This panel closes the right side of a sand-yard rover's body and carries its controls. Take y from the body's middle toward the rear, and z from the ground. The end walls leave 857 mm, centred on y = 0; the base plate's underside is at z = 342, the deck's at 618.5. Behind the panel run 20 mm slotted profiles: uprights at y = ±418.5, a top rail at z = 608.5, and a sill at z = 357 from y = -269 rearward. They take M4 screws.

A pivot block 100 mm wide comes through at y = -320, up to z = 443. A suspension beam sweeps past 30 mm outside, everywhere ahead of y = 5. The panel needs 22.3 mm holes for a charge socket (18 mm proud), a stop button (40 mm head, 39 mm proud) and an isolator (44 mm, 22 mm proud), a 92 × 22.2 mm cut-out for a gauge 4 mm proud, and a window for a vent whose back is 187.4 × 33.4 mm. Two a year.

The frame carries the loads, so a flat 1.5 mm sheet of 5052-H32 is enough. The laser cuts outline, windows and holes in one pass, without a bend or a tool, and the sheet is then painted white. It measures 856 × 276 mm, which leaves 0.5 mm at each end and under the deck.

The notch for the pivot block is 102 mm wide and reaches z = 444, 1 mm clear all round. Twelve 4.5 mm holes lie over the uprights, top rail and sill.

The beam's sweep decides where the controls go. Socket, stop button and isolator sit at y = 25, 85 and 180, all at z = 572 and behind the sweep. The stop button's head has 53 mm free toward the isolator, so a hand can strike it. Only the gauge reaches into the swept zone, centred at y = -42; at 4 mm proud it still leaves 26 mm. The 188 × 34 mm vent window lies further back, at y = 300.

The model, in FreeCAD:

```python
"""Right wall, drawn flat: x here is the brief's y, y here is the brief's z, and z runs from the sheet's inner face outward."""

import FreeCAD as App
import Part
from FreeCAD import Vector

FRONT_Y = -640
MIDDLE_Y = 0
KNEE_Z = 391
PIVOT_Y = (FRONT_Y + MIDDLE_Y) / 2
CLEAR = {3: 3.4, 4: 4.5, 5: 5.5, 6: 6.6, 8: 9}  # ISO 273, medium
BLOCK_W = 100
BLOCK_TOP = 52
BODY_L = 860
BODY_Z = 342
BODY_TOP = 620
SKIN = 1.5
BASE_T = 5
CELL = 20
FLOOR_Z, FRAME_TOP = BODY_Z + BASE_T, BODY_TOP - SKIN
FRAME_Y = BODY_L / 2 - SKIN - CELL / 2
FRAME_Z = FRAME_TOP - CELL / 2
SIDE_LOW_SCREWS = (-220, -30, 200)
MID_SCREW_Z, LOW_SCREW_Z = 487, FLOOR_Z + CELL / 2
SIDE_TOP_SCREWS = (-398, -146, -63, 180, 398)
SEAM = 1
CHARGE_SOCKET, STOP_BUTTON, ISOLATOR, SWITCH_HOLE = (25, 572), (85, 572), (180, 572), 22.3  # y and z on the right wall; IEC 60947-5-1 hole
GAUGE = (-42, 548)
GAUGE_WINDOW = (92, 22.2)
VENT = (300, 495)
VENT_SIZE = (200, 46)
VENT_RIM = 6
WALL_H, WALL_MID = FRAME_TOP - BODY_Z - SEAM / 2, (FRAME_TOP + BODY_Z - SEAM / 2) / 2  # a wall's y is the height above the ground
SIDE_WALL_SCREWS = [(y, FRAME_Z) for y in SIDE_TOP_SCREWS] + [(y, LOW_SCREW_Z) for y in SIDE_LOW_SCREWS] + [(k * FRAME_Y, z) for k in (-1, 1) for z in (LOW_SCREW_Z, MID_SCREW_Z)]
BLOCK_WINDOW = (BLOCK_W + 2, 2 * (KNEE_Z + BLOCK_TOP - BODY_Z + 1))
VENT_WINDOW = (VENT_SIZE[0] - 2 * VENT_RIM, VENT_SIZE[1] - 2 * VENT_RIM)


def rounded_plate(size, middle):
    """A plate as thick as the skin, centred on middle, with its corners rounded to 1 mm."""
    corner = Vector(middle[0] - size[0] / 2, middle[1] - size[1] / 2, 0)
    plate = Part.makeBox(size[0], size[1], SKIN, corner)
    upright = [e for e in plate.Edges if e.BoundBox.ZLength > SKIN / 2]
    return plate.makeFillet(1, upright)


def panel(size, middle, screws, holes=(), windows=()):
    """A flat sheet with screw holes, other holes (place, d) and windows (place, size)."""
    sheet = rounded_plate(size, middle)
    cutters = []
    for place, d in [*((p, CLEAR[4]) for p in screws), *holes]:
        cutters.append(Part.makeCylinder(d / 2, SKIN, Vector(place[0], place[1], 0)))
    for place, window in windows:
        cutters.append(rounded_plate(window, place))
    return sheet.cut(cutters)


holes = [(p, SWITCH_HOLE) for p in (CHARGE_SOCKET, STOP_BUTTON, ISOLATOR)]
windows = [(GAUGE, GAUGE_WINDOW)]

result = panel((BODY_L - 2 * SKIN - SEAM, WALL_H), (0, WALL_MID), SIDE_WALL_SCREWS, holes, [((PIVOT_Y, BODY_Z), BLOCK_WINDOW), (VENT, VENT_WINDOW), *windows])
Part.show(result)
```
